- Painted right-hand side cover of a sweeper, taken off sideways for service. 200 a year.
- Datum: y rearward from the body's datum line, z up from the road. The outer surface is given.
- Keep 3 mm gaps: front shell ends at y = -601.5; apron's top edge z = 445.5; roof's lower edge rises from z = 1,206 at y = -598 to 1,305 at y = 695.
- The roof's wings overhang the corners. Behind y = 748 stay below z = 1,252; at the front edge below 1,165.
- Radar at (-92, 648): 22 mm stem, 4 mm peg 18 mm below.
- Round wheel cover with light ring, 492 mm across, centred at (360, 416) on a flat face 482 mm from the machine's middle; lamp lead at (360, 649).
- A black corner panel, bonded on outside, covers the rear from about y = 450 to 800, z = 580 to 1,262, with a curved front edge.
- Two 8 mm ABS ribs, bonded inside with their undersides at z = 450 and 1,120, carry it on the frame. The upper one snaps onto two studs, the lower one takes two screws from below.
- People lean on it: 400 N. Sun and rain, 0 to 40 °C.

At 200 a year, a piece 1.4 m long can't pay for an injection mould, so I vacuum form it from ABS, cut it on a router and paint it. The wall is 4 mm. About 0.95 m² of it weighs 4 kg. With the ribs, corner panel, wheel cover, light ring and trim bonded to it, about 7 kg comes off, which one person can hold while unplugging it.

The body's side is narrower than the wheel cover's flat face. The panel therefore swells out round the wheel, with a slope of 18°. The sheet can follow that without thinning sharply, and the tool releases it.

Behind the black corner panel the skin is cut away, since a second layer there would mostly add weight. The inner corners of that opening have radii of 70 mm, so that they don't start cracks.

The top corners are cut back below the wings, and the panel can leave straight sideways. The radar has a 22.3 mm hole and a 4.2 mm one for its peg, which stops it turning. The lamp's lead passes through a 6 mm hole. Whether the skin takes 400 N is to be tested.

The model, in build123d:

```python
"""Right panel."""

import functools
import math
from build123d import *

UP = (Align.CENTER, Align.CENTER, Align.MIN)
WALL = 4
GAP = 3
HULL = [(60, 462, 436, 446, -772, 845), (440, 470, 446, 450, -797, 852), (820, 463, 430, 444, -769, 852), (1130, 450, 400, 433, -734, 848), (1440, 430, 358, 412, -690, 816)]
NOSE_SAG, TAIL_SAG, NOSE_R, TAIL_R = 85, 90, 135, 80
BELT_Z = 447
SEAM_Y = -600
SLOT_OUT = 392
TAIL_Y = 800
RIM_FRONT, RIM_REAR = (-730, 1196), (830, 1315)  # the roof's lower edge, y and z
RIM_TILT = math.degrees(math.atan2(RIM_REAR[1] - RIM_FRONT[1], RIM_REAR[0] - RIM_FRONT[0]))
ARCH_Y, ARCH_Z, ARCH_X, ARCH_R, ARCH_SLOPE = 360, 416, 482, 252, 18
COVER_R = 230
WING_NOTCH, FRONT_NOTCH = [(800, 1248), (748, 1248), (695, 1301)], (32, 44)  # panel and quarter end short of the wings, so that they come off sideways
QUARTER_OPENING = [(810, 604), (478, 760), (474, 1080), (520, 1205), (810, 1218)]  # the panel is cut away behind the bonded quarter


def rim_z(y):
    return RIM_FRONT[1] + (y - RIM_FRONT[0]) * math.tan(math.radians(RIM_TILT))


def plan(z, half, nose, tail, front, rear, inset):
    y0, y1 = front + NOSE_SAG, rear - TAIL_SAG
    with BuildSketch() as outline:
        with BuildLine():
            ThreePointArc((-nose, y0), (0, front), (nose, y0))
            ThreePointArc((nose, y0), (half, 100), (tail, y1))
            ThreePointArc((tail, y1), (0, rear), (-tail, y1))
            ThreePointArc((-tail, y1), (-half, 100), (-nose, y0))
        make_face()
        fillet([v for v in outline.vertices() if v.Y < 0], NOSE_R)
        fillet([v for v in outline.vertices() if abs(v.Y - y1) < 0.01], TAIL_R)
        if inset:
            offset(amount=-inset)
    return outline.sketch.wire().moved(Pos(0, 0, z))


@functools.cache
def hull(inset=0):
    """The body's outer form, or the same form so far further in."""
    return Solid.make_loft([plan(*row, inset) for row in HULL])


@functools.cache
def flank(inset=0):
    """The hull with the swelling round the left wheel cover."""
    slope = math.radians(ARCH_SLOPE)
    r = ARCH_R - inset * math.tan(slope / 2)
    with BuildPart() as body:
        with Locations(Location((ARCH_X - inset, ARCH_Y, ARCH_Z), (0, -90, 0))):
            Cone(r, r + 32 / math.tan(slope), 32, align=UP)
        add(hull(inset))
    return body.solid()


def seat(form, start, way, up=(0, 0, 1)):
    """Where a line from outside meets a form: z points out of the surface, y upward."""
    point, normal = min(form.find_intersection_points(Axis(start, way)), key=lambda hit: (hit[0] - Vector(start)).length)
    return Plane(point, x_dir=Vector(up).cross(normal), z_dir=normal).location


def on_side(s, y, z):
    left = Plane(seat(flank(), (600, y, z), (-1, 0, 0)))
    normal = Vector(s * left.z_dir.X, left.z_dir.Y, left.z_dir.Z)
    return Plane((s * left.origin.X, y, z), x_dir=Vector(0, 0, 1).cross(normal), z_dir=normal).location


def skin(form, inset, wall, outline, holes=()):
    """A panel: the wall of a form within an outline (a sketch, seen square on), with drilled holes (place, diameter)."""
    with BuildPart() as panel:
        extrude(outline, amount=700, dir=outline_way(outline))
        add(form(inset), mode=Mode.INTERSECT)
        add(form(inset + wall), mode=Mode.SUBTRACT)
        for place, d in holes:
            with Locations(place):
                Cylinder(d / 2, 40, mode=Mode.SUBTRACT)
    return panel.part


def outline_way(outline):
    """An outline lies in a plane square to x or y, and is swept away from the middle."""
    box = outline.bounding_box()
    return (1, 0, 0) if box.size.X < 0.01 else (0, math.copysign(1, box.min.Y), 0)


SIDE_VIEW = Plane.YZ.offset(SLOT_OUT)
SIDE_RADAR = (-92, 648)
SENSOR_HOLE = 22.3
PEG_HOLE = 4.2
PEG_AT = Pos(0, -18, 0)


def pegged(*places):
    return [hole for place in places for hole in ((place, SENSOR_HOLE), (place * PEG_AT, PEG_HOLE))]


def side_outline():
    front, (back, down) = SEAM_Y + GAP / 2, FRONT_NOTCH
    with BuildSketch(SIDE_VIEW) as outline:
        Polygon((front, BELT_Z + GAP / 2), (TAIL_Y, BELT_Z + GAP / 2), *WING_NOTCH, (front + back, rim_z(front + back) - GAP), (front, rim_z(front) - GAP - down), align=None)
        with BuildLine():
            Polyline(*QUARTER_OPENING, close=True)
        make_face(mode=Mode.SUBTRACT)
        fillet([v for v in outline.vertices() if 400 < v.X < 700 and BELT_Z + GAP < v.Y < 1240], 70)
        fillet(outline.vertices().sort_by_distance((*WING_NOTCH[1], 0))[0], 12)
    return outline.sketch


@functools.cache
def make_left_panel():
    holes = [*pegged(on_side(1, *SIDE_RADAR)), (Location((ARCH_X, ARCH_Y, ARCH_Z + COVER_R + 3), (0, 90, 0)), 6)]
    return skin(flank, 0, WALL, side_outline(), holes)


part = make_left_panel()

result = mirror(part, Plane.YZ)
```
